This gear turns a micro servo's horn, which has a 3.0 mm socket with 25 serrations and a 1.0 mm thread-forming screw. Heights are from the 0.2 mm² tip of the 0.7 mm sensor shaft that it must turn and rest on, whose 0.1 mm flat faces away from the driving pinion: that pinion has 9 teeth of module 0.16, 25°, shifted out by 0.25 module, 2.96 mm away, with full teeth from -2.98 to -0.70, for a ratio of 28:9; a washer's top lies at -2.88, and the lid has a 3.1 mm bore up to 0.57, from -0.50 on the pinion's side and from 0.02 elsewhere, its top at 0.62, a roof at 0.02, and stop shoulders from -0.50 up, 65° either side of the pinion's direction. It carries 9.8 mN m and a 15 N push, must stop 100° each way, comes off by hand for gear changes, and is needed 200,000 times a year.

Wheel, bearing, spline and stop are one acetal moulding, so no joint carries the 9.8 mN m. The 28-tooth wheel is 2.18 mm thick, since its teeth see 9.8 / 2.24 = 4.4 N.

A 3.07 mm journal runs in the lid with 0.03 mm of play. Above it stand 2.2 mm of rounded serrations, with a 0.8 mm pilot hole for the horn's screw. The hole stops 0.52 mm above the shaft's tip, where the push bears with 15 / 0.2 = 75 MPa; acetal yields at 65, so denting needs a test.

The shaft's bore is 2.8 mm deep. Its flat is slightly sloped: 0.04 mm free at the mouth, 0.02 mm tight at the bottom. It keys early but grips only over the last third, so the gear still comes off by hand.

A 30° lug opposite the pinion rises 0.5 mm above the wheel and meets the shoulders at 100°. A ring cored 1 mm deep from below thins the wheel.

The part in build123d (millimetres):

```python
"""Output gear. Its underside lies at z = 0, so the shaft's tip, from which the brief counts, is at z = 2.8; the pinion lies toward +x.
The heights from UPPER_SEAM to OUTPUT_Z below are from the base of the servo's case."""

import math
from collections import namedtuple
from build123d import *

CASE_H = 16.0
BOTTOM_H, MIDDLE_H, BOSS_H = 4.0, 6.2, 0.2
ROOF = 0.6
UPPER_SEAM = BOTTOM_H + MIDDLE_H
LID_TOP = CASE_H - BOSS_H
CENTRES = 2.96
COLLAR_DEPTH = 0.05
PRESSURE_ANGLE, BACKLASH = 25, 0.015
PINION_ADDENDUM, WHEEL_ADDENDUM, TIP_CLEARANCE, ROOT_ROUND = 0.92, 1.08, 0.15, 0.35  # in modules
Mesh = namedtuple("Mesh", "centres pinion wheel shift")  # the pinion is shifted out and the wheel in by as much, so the centres are true
LAST_MESH = Mesh(CENTRES, 9, 28, 0.25)  # module 0.16
WHEEL_T, THIRD_WHEEL_T, OUTPUT_T, WHEEL_GAP = 0.65, 1.05, 2.18, 0.15
SHAFT_BORE = 0.72
RUN_PLAY = 0.02
SHAFT_D = SHAFT_BORE - RUN_PLAY
FLAT_DEPTH = 0.1  # on the sensor shaft
LEAD_IN = 0.08
SPLINE_D, SPLINE_H, SPLINE_CHAMFER = 3.0, 2.2, 0.3
SERRATIONS, SERRATION_DEPTH = 25, 0.06
HORN_PILOT_D, HORN_PILOT_MOUTH, HORN_PILOT_H = 0.8, 1.1, 2.3  # for the horn's 1.0 thread-forming screw
LID_BORE, HUB_PLAY = 3.1, 0.03
JOURNAL_D = LID_BORE - HUB_PLAY
LUG_ANGLE, LUG_R, LUG_ROOM = 30, 2.2, 0.14  # the stop lug, and its room under the roof, which begins to slope over its rim
CORE_D, CORE_HUB_D, CORE_DEPTH = 2.5, 1.6, 1.0  # ring that cores the wheel
KEY_L, KEY_PLAY, KEY_WEDGE = 2.8, 0.04, 0.02  # the bore's flat: its length, play at the mouth and grip at the bottom
WASHER_T = 0.1
WASHER_FLOAT = 0.08
DECK_SINK = 0.75
THRUST_H = 0.1
DECK_TOP = UPPER_SEAM - DECK_SINK
FIRST_Z = DECK_TOP + THRUST_H
SECOND_Z = FIRST_Z + WHEEL_T + WHEEL_GAP
THIRD_Z = SECOND_Z + WHEEL_T + WHEEL_GAP
WASHER_Z = THIRD_Z + THIRD_WHEEL_T
OUTPUT_Z = WASHER_Z + WASHER_T + WASHER_FLOAT
UP = (Align.CENTER, Align.CENTER, Align.MIN)
DOWN = (Align.CENTER, Align.CENTER, Align.MAX)
WAYS = (-1, 0, 1)


def polar(radius, degrees):
    return radius * math.cos(math.radians(degrees)), radius * math.sin(math.radians(degrees))


def gear_outline(module, teeth, shift, addendum, dedendum, first_tooth):
    """Involute spur teeth, one of them centred on the angle first_tooth; each gear gives half of the backlash."""
    alpha = math.radians(PRESSURE_ANGLE)
    pitch = module * teeth / 2
    base, tip, root = pitch * math.cos(alpha), pitch + module * (addendum + shift), pitch - module * (dedendum - shift)
    thickness = module * (math.pi / 2 + 2 * shift * math.tan(alpha)) - BACKLASH / 2
    foot = max(base, root + module * ROOT_ROUND)

    def half_angle(radius):
        roll = math.acos(min(base / radius, 1))
        return math.degrees(thickness / (2 * pitch) + math.tan(alpha) - alpha - math.tan(roll) + roll)

    with BuildSketch() as outline:
        with BuildLine():
            for k in range(teeth):
                middle, step = first_tooth + k * 360 / teeth, 360 / teeth
                for side in (-1, 1):
                    ThreePointArc(*[polar(r, middle + side * half_angle(r)) for r in (foot, (foot + tip) / 2, tip)])
                ThreePointArc(*[polar(tip, middle + side * half_angle(tip)) for side in WAYS])
                ThreePointArc(polar(foot, middle + half_angle(foot)), polar(root, middle + step / 2), polar(foot, middle + step - half_angle(foot)))
        make_face()
    return outline.sketch


def module_of(mesh):
    return 2 * mesh.centres / (mesh.pinion + mesh.wheel)


def wheel_outline(mesh, toward):
    """The wheel of a mesh, with a gap toward its pinion."""
    return gear_outline(module_of(mesh), mesh.wheel, -mesh.shift, WHEEL_ADDENDUM, PINION_ADDENDUM + TIP_CLEARANCE, toward + 180 / mesh.wheel)


journal_top, step = LID_TOP - OUTPUT_Z, 360 / SERRATIONS
tip, flank, root = (SPLINE_D / 2 - k * SERRATION_DEPTH / 2 for k in range(3))
with BuildPart() as gear:
    # Spline: rounded serrations and a chamfered tip
    with BuildSketch(Plane.XY.offset(journal_top)):
        with BuildLine():
            for k in range(SERRATIONS):
                for middle, crest in ((k * step, tip), ((k + 0.5) * step, root)):
                    ThreePointArc(polar(flank, middle - step / 4), polar(crest, middle), polar(flank, middle + step / 4))
        make_face()
    extrude(amount=SPLINE_H)
    with BuildSketch(Plane.XZ):
        with Locations((SPLINE_D / 2, journal_top + SPLINE_H)):
            RegularPolygon(SPLINE_CHAMFER, 4)
    revolve(axis=Axis.Z, mode=Mode.SUBTRACT)
    # Journal, with a lead-in for the lid, and wheel
    Cylinder(JOURNAL_D / 2, journal_top - COLLAR_DEPTH, align=UP)
    with Locations((0, 0, journal_top)):
        Cone(JOURNAL_D / 2, (SPLINE_D + HUB_PLAY) / 2, COLLAR_DEPTH, align=DOWN)
    extrude(wheel_outline(LAST_MESH, 0), amount=OUTPUT_T)
    # Pilot hole of the horn's screw
    with Locations((0, 0, journal_top + SPLINE_H)):
        CounterSinkHole(HORN_PILOT_D / 2, HORN_PILOT_MOUTH / 2, HORN_PILOT_H)
    # Stop lug; it is rooted in teeth that never mesh
    with BuildSketch():
        with BuildLine():
            rim = CenterArc((0, 0), LUG_R, 180 - LUG_ANGLE / 2, LUG_ANGLE)
            Polyline(rim @ 1, (0, 0), rim @ 0)
        make_face()
    extrude(amount=LID_TOP - ROOF - LUG_ROOM - OUTPUT_Z)
    # Ring that cores the wheel from below
    with BuildSketch():
        Circle(CORE_D / 2)
        Circle(CORE_HUB_D / 2, mode=Mode.SUBTRACT)
    extrude(amount=CORE_DEPTH, mode=Mode.SUBTRACT)
    # The sensor shaft slides in, keyed from the mouth before the teeth meet; the flat grips only in the last third, with some 5 N
    flat = SHAFT_D / 2 - FLAT_DEPTH
    Cylinder(SHAFT_D / 2, KEY_L, align=UP, mode=Mode.SUBTRACT)
    with BuildSketch(Plane.XZ):
        Polygon((-SHAFT_D, 0), (-flat - KEY_PLAY, 0), (KEY_WEDGE - flat, KEY_L), (-SHAFT_D, KEY_L), align=None)
    extrude(amount=SHAFT_D / 2, both=True)
    Cone(SHAFT_D / 2 + LEAD_IN, flat, FLAT_DEPTH + LEAD_IN, align=UP, mode=Mode.SUBTRACT)

result = gear.part
```
